Cross wall for each end of a small outdoor robot, 400 a year. A spine bolted to its outer face carries two wheels: 530 N, 45 mm out. Datum: centreline and floor; (x, z) in mm. Tub and deck are 2 mm sheet; lengths of and along their facets are measured outside.

- Tub inside: floor z 127, walls x ±123 that end at z 180 here, 28 mm corner facets. M4 from below at x ±50, ±82, 6 mm behind the outer face.
- Deck inside: top z 264, walls ±193, 39 mm facets, return flanges' top z 184. M3 from above, 6 mm behind the outer face at ±181 and 8 mm behind it at ±85 and ±121.5; one square to each facet, 6 mm behind the outer face and 9 mm along the facet from the top.
- Spine: M5 at (±30, 134 and 204), 4 mm dowels at (±30, 169).
- Stringers, inner face: M5 at (±98 and ±112, 258).
- End cap, outer face: 5 mm dowels (±165, 251), M4 (±145, 209).
- Circuit board, on standoffs on the inner face, rear wall only: M3 at x 0, ±79, z 190, 254.
- Motor leads: 40 × 18 window at (0, 169), with a 6 mm sponge seal squeezed to 4 against the spine.
- Grommet at (115, 238): 16 mm hole, 2 mm panel.

Spray reaches the outer face.

This wall takes screws from six directions, so I mill it from 12 mm 6061 plate. That thickness leaves 4 mm of metal on each side of the M4 threads in the lower edge. Wheel load is modest: 530 N × 45 mm is 24 N m, or about 340 N of pull on the lower two M5 screws, 70 mm below the upper two.

The outline follows tub and deck but stays 0.6 mm off their walls and facets, because folded sheet varies. It bears on the tub's floor and the deck's top. A 1 mm chamfer leads both sheets on.

Two pockets take out weight and leave a 2 mm web, which is what the grommet needs. Their 8.5 mm corners suit a stout cutter. Round the window, a recess 4 mm deep and 4 mm wide holds the sponge at its squeezed thickness. The board's threads are blind, so spray can't pass through them. Spine screw heads sink into counterbores on the inner face.

CAD program (CadQuery, mm):

```python
"""Bulkhead. Lies on its outer face; y is the height above the floor."""

import math
import cadquery as cq

PITCH = {2.5: 0.45, 3: 0.5, 4: 0.7, 5: 0.8, 6: 1, 15: 1}
CLEAR = {2.5: 2.9, 3: 3.4, 4: 4.5, 5: 5.5}
CBORE = {4: (8, 4), 5: (10, 5)}  # diameter, depth
RUN_OUT = 3  # pitches drilled beyond a blind thread
LEAD = 0.5  # lead-in chamfers
DOWEL_TIGHT, DOWEL_PLAY = 0.02, 0.05  # a dowel is pressed into one piece and slides into the others
LOWER_Z = 134  # lower spine screws
PIVOT_GAP = 70  # lower to upper spine screws
UPPER_Z = LOWER_Z + PIVOT_GAP
SHEET = 2
DECK_Z = 266
BODY_X = 195
KNEE_Z = 221  # where the skirt folds inward; also the top of the spine and the underside of the caps
FACET = 39  # the skirt's 45 degree facet, across and down
SIDE_SCREW_X = 181
FACET_SCREW_DOWN = 9
TUB_X, TUB_Z, TUB_FACET = 125, 125, 28
TUB_SCREWS_X = (-82, -50, 50, 82)
UNDER_Z = DECK_Z - SHEET
SKIRT_Z = KNEE_Z - FACET
FLOOR_Z = TUB_Z + SHEET
BULK_Y, BULK_T = 180, 12  # outer face, thickness
BULK_PLAY, BULK_LEAD = 0.6, 1  # off the walls and facets of deck and tub, and the chamfer that leads them on
BULK_POCKET = (88, 138, 194, 250)  # from x, to x, from z, to z
WEB = 2  # left under pockets, to take a grommet
WINDOW = (40, 18, 169)  # cable window: wide, high, z
WINDOW_R, WINDOW_LAP = 6.5, 4  # its corners, and how far its seal laps over the edge
WINDOW_SEAL_SQUEEZED = 4
GROMMET_HOLE = 16
CAP_GROMMET = (115, 238)  # x, z
DOWEL_D = 5
DOWEL_AT = (165, 251)
CAP_BOLT = (145, 209)
STRINGER_T = 12
STRINGER_BOLTS_X = (98, 112)
BULK_MID_Y = BULK_Y - BULK_T / 2
STRINGER_Z = UNDER_Z - STRINGER_T / 2
RAIL_X, RAIL_Y = 121.5, 172  # centre lines of rails on the deck, whose screws reach into this wall
SHORT_RAIL_SCREWS = (-85, 85)
SIDE_X = 30
SPINE_DOWEL_D = 4
BOARD_Z = 222
BOARD_SCREW = (79, 32)
POST_THREAD = 7  # the standoffs' holes are blind, so that the front bulkhead's unused ones let no spray in


def both_sides(half):
    """An outline from its +x half, given from the bottom up."""
    return [*half, *[(-x, y, r) for x, y, r in reversed(half)]]


def outline(points):
    corners = [(x, y) for x, y, _ in points]
    sketch = cq.Sketch().polygon([*corners, corners[0]])
    for x, y, radius in points:
        sketch = sketch.reset().vertices(cq.selectors.NearestToPointSelector((x, y, 0))).fillet(radius)
    return sketch.reset()


def rounded_box(wide, high, r, depth):
    return cq.Workplane().rect(wide, high).extrude(depth).edges("|Z").fillet(r)


def thread(d, depth):
    """Core diameter, thread diameter, thread depth and core depth of a blind thread."""
    return d - PITCH[d], d, depth, depth + RUN_OUT * PITCH[d]


def under(points):
    """Places as seen from the outer face, where y points down."""
    return [(x, -y) for x, y in points]


def facet_point(side, down, y, inward=0):
    """A point on the skirt's facet, or so far behind it."""
    return side * (BODY_X - (down + inward) * math.sqrt(0.5)), y, KNEE_Z - (down - inward) * math.sqrt(0.5)


BULK_IN = SHEET + BULK_PLAY
FACET_IN = BULK_IN * math.tan(math.radians(22.5))  # how far a 45 degree corner moves along the sheet, so far inside it
BULK_OUTLINE = both_sides([
    (TUB_X - TUB_FACET - FACET_IN - BULK_PLAY, FLOOR_Z, 3), (TUB_X - BULK_IN, TUB_Z + TUB_FACET + FACET_IN, 3),
    (TUB_X - BULK_IN, SKIRT_Z + BULK_IN, 4.5), (BODY_X - FACET - FACET_IN, SKIRT_Z + BULK_IN, 3),
    (BODY_X - BULK_IN, KNEE_Z + FACET_IN, 3), (BODY_X - BULK_IN, UNDER_Z, 3)])
SPINE_BOLTS = [(s * SIDE_X, z) for z in (LOWER_Z, UPPER_Z) for s in (1, -1)]
STRINGER_BOLTS = [(s * x, STRINGER_Z) for s in (1, -1) for x in STRINGER_BOLTS_X]
DOWELS = [(s * DOWEL_AT[0], DOWEL_AT[1]) for s in (1, -1)]
CAP_BOLTS = [(s * CAP_BOLT[0], CAP_BOLT[1]) for s in (1, -1)]
SPINE_DOWELS = [(s * SIDE_X, WINDOW[2]) for s in (1, -1)]
DOWEL_SEAT, SPINE_DOWEL_HOLE = DOWEL_D - DOWEL_TIGHT, SPINE_DOWEL_D + DOWEL_PLAY
BOARD_HOLES = [(x * BOARD_SCREW[0], y * BOARD_SCREW[1]) for y in (1, -1) for x in (-1, 0, 1)]
BOARD_POSTS = [(x, BOARD_Z + y) for x, y in BOARD_HOLES]
BULK_EDGE_THREADS = [  # size, depth, mouth, way out of the metal
    *[(3, 10, (s * x, UNDER_Z, BULK_Y - y), (0, 1, 0)) for s in (1, -1) for x, y in ((SIDE_SCREW_X, BULK_MID_Y), (RAIL_X, RAIL_Y), (SHORT_RAIL_SCREWS[1], RAIL_Y))],
    *[(3, 10, (x, z, BULK_T / 2), (s, -1, 0)) for s in (1, -1) for x, _, z in [facet_point(s, FACET_SCREW_DOWN, 0, BULK_IN)]],
    *[(4, 10, (x, FLOOR_Z, BULK_T / 2), (0, -1, 0)) for x in TUB_SCREWS_X]]

bulkhead = (
    cq.Workplane()
    .placeSketch(outline(BULK_OUTLINE))
    .extrude(BULK_T)
    .faces("|Z")
    .edges()
    .chamfer(BULK_LEAD)
)

x0, x1, z0, z1 = BULK_POCKET
pocket = rounded_box(x1 - x0, z1 - z0, 8.5, BULK_T)
for s in (1, -1):
    bulkhead = bulkhead.cut(pocket.translate((s * (x0 + x1) / 2, (z0 + z1) / 2, WEB)))

wide, high, window_z = WINDOW
window = rounded_box(wide, high, WINDOW_R, BULK_T)
recess = rounded_box(wide + 2 * WINDOW_LAP, high + 2 * WINDOW_LAP, WINDOW_R + WINDOW_LAP, WINDOW_SEAL_SQUEEZED)
bulkhead = bulkhead.cut(window.translate((0, window_z, 0))).cut(recess.translate((0, window_z, 0)))

# from the inner face
bulkhead = (
    bulkhead.copyWorkplane(cq.Workplane("XY", origin=(0, 0, BULK_T)))
    .pushPoints([CAP_GROMMET]).hole(GROMMET_HOLE)
    .pushPoints(STRINGER_BOLTS).hole(CLEAR[5])
    .pushPoints(SPINE_BOLTS).cboreHole(CLEAR[5], *CBORE[5])
    .pushPoints(CAP_BOLTS).hole(4)
    .pushPoints(BOARD_POSTS).cboreHole(*thread(3, POST_THREAD))
)

# from the outer face, with lead-ins
bulkhead = (
    bulkhead.copyWorkplane(cq.Workplane(cq.Plane(origin=(0, 0, 0), xDir=(1, 0, 0), normal=(0, 0, -1))))
    .pushPoints(under(DOWELS)).cskHole(DOWEL_SEAT, DOWEL_SEAT + 2 * LEAD, 90)
    .pushPoints(under(SPINE_DOWELS)).cskHole(SPINE_DOWEL_HOLE, SPINE_DOWEL_HOLE + 2 * LEAD, 90)
)

for d, depth, mouth, way in BULK_EDGE_THREADS:
    face = cq.Workplane(cq.Plane(origin=mouth, xDir=(0, 0, 1), normal=way))
    bulkhead = bulkhead.copyWorkplane(face).pushPoints([(0, 0)]).cboreHole(*thread(d, depth))

result = bulkhead
```
